- Two nested jaws of a lab clamp turn on this part, inside a zinc head.
- Depths from the head's outer face: near web 0 to 2.45 mm, with a 5 mm hole countersunk at 90° to 7.2 mm; pocket to 18.55 mm; far web to 24 mm, tapped M4 right through, its mouth countersunk at 90° to 5 mm.
- The jaws' four ears have 5 mm holes and must swing freely after tightening to 0.5 N m; the webs must not be drawn together.
- A spring coil, 7 mm inside, surrounds it.
- At assembly the ears hang on a loose 3 mm pin, up to 1 mm off line. This part goes in from the near side and has to replace that pin.
- Load: about 370 N from each jaw, in opposite directions on thin tubes. On the widest glass both also pull forward, by about 235 N each.
- Splashes. 20,000 a year.

Free jaws decide where the screw seats. A 45° shoulder below the 4.94 mm shank lands in the countersunk mouth of the far web, and the 7 mm head stays about 0.1 mm clear of its own countersink. The tightening force therefore stays in the far web.

Neighbouring ears pull opposite ways about 2 mm apart, so each pair bends the shank with 185 N × 2 mm = 370 N mm. On the widest glass both jaws also pull forward against the webs, which brings the bending to about 850 N mm. On 11.8 mm³ that is 72 MPa, easy for cold-heading steel.

Below the shoulder, an undercut 3 mm in diameter clears the crests of the tapped hole, so the shoulder can seat. About 3.8 mm of M4 thread engages. The end is a cone that narrows to 1.6 mm: it enters a 5 mm hole up to 1.7 mm off line, draws the ears true and pushes the loose pin out ahead of it. It stands 2 mm beyond the web.

The screw is cold headed and slotted, its thread and undercut are rolled, and it is nickel plated.

The model, in FreeCAD:

```python
"""Pivot screw."""

import math

import FreeCAD as App
import Part
from FreeCAD import Vector

HEAD_H = 21
POCKET_H = 16.1
PIVOT_HEAD_D = 7
PIVOT_DOME = 0.9
SLOT_W = 1
SLOT_DEPTH = 1.4
PIVOT_HOLE, PIVOT_PLAY = 5, 0.06
PIVOT_THREAD, PIVOT_PITCH = 4, 0.7  # M4
UNDERCUT_D, UNDERCUT_R = 3, 0.2  # the neck under the shoulder clears the crests of the tapped hole
POINT_D, POINT_L = 1.6, 2  # a cone point that draws the sprung ears into line
BOSS_H = 3
PIVOT_NECK = PIVOT_THREAD - 0.65 * PIVOT_PITCH
PIVOT_L = HEAD_H + BOSS_H
PIVOT_SHOULDER = -(HEAD_H + POCKET_H + PIVOT_PLAY) / 2
PIVOT_NECK_Z = PIVOT_SHOULDER - (PIVOT_HOLE - PIVOT_PLAY - PIVOT_NECK) / 2

# Its conical shoulder seats in the far web and its head stays just clear, so the webs aren't drawn onto the ears
r, head_r, tip = (PIVOT_HOLE - PIVOT_PLAY) / 2, PIVOT_HEAD_D / 2, -PIVOT_L - POINT_L
crest, neck, run_out = PIVOT_THREAD / 2, PIVOT_NECK / 2, PIVOT_NECK_Z - PIVOT_PITCH
undercut = [(UNDERCUT_D / 2, run_out), (UNDERCUT_D / 2, PIVOT_NECK_Z)]
dome_r = (head_r**2 + PIVOT_DOME**2) / (2 * PIVOT_DOME)
points = [(0, PIVOT_DOME), (0, tip), (POINT_D / 2, tip), (neck, -PIVOT_L), (crest, crest - neck - PIVOT_L),
          (crest, run_out), *undercut, (neck, PIVOT_NECK_Z), (r, PIVOT_SHOULDER), (r, r - head_r), (head_r, 0)]
outline = Part.makePolygon([Vector(x, 0, z) for x, z in points])
dome_mid = Vector(head_r / 2, 0, PIVOT_DOME - dome_r + math.sqrt(dome_r**2 - (head_r / 2)**2))
dome = Part.Arc(Vector(head_r, 0, 0), dome_mid, Vector(0, 0, PIVOT_DOME)).toShape()
profile = Part.Face(Part.Wire(outline.Edges + [dome]))
screw = profile.revolve(Vector(0, 0, 0), Vector(0, 0, 1), 360)

# Both ends of the undercut
ends = [e for e in screw.Edges
        if len(e.Vertexes) == 1 and abs(e.Vertexes[0].X - UNDERCUT_D / 2) < 1e-5]
screw = screw.makeFillet(UNDERCUT_R, ends)

slot_l = PIVOT_HEAD_D + 1
slot = Part.makeBox(slot_l, SLOT_W, 2 * SLOT_DEPTH, Vector(-slot_l / 2, -SLOT_W / 2, PIVOT_DOME - SLOT_DEPTH))
result = screw.cut(slot)
Part.show(result)
```
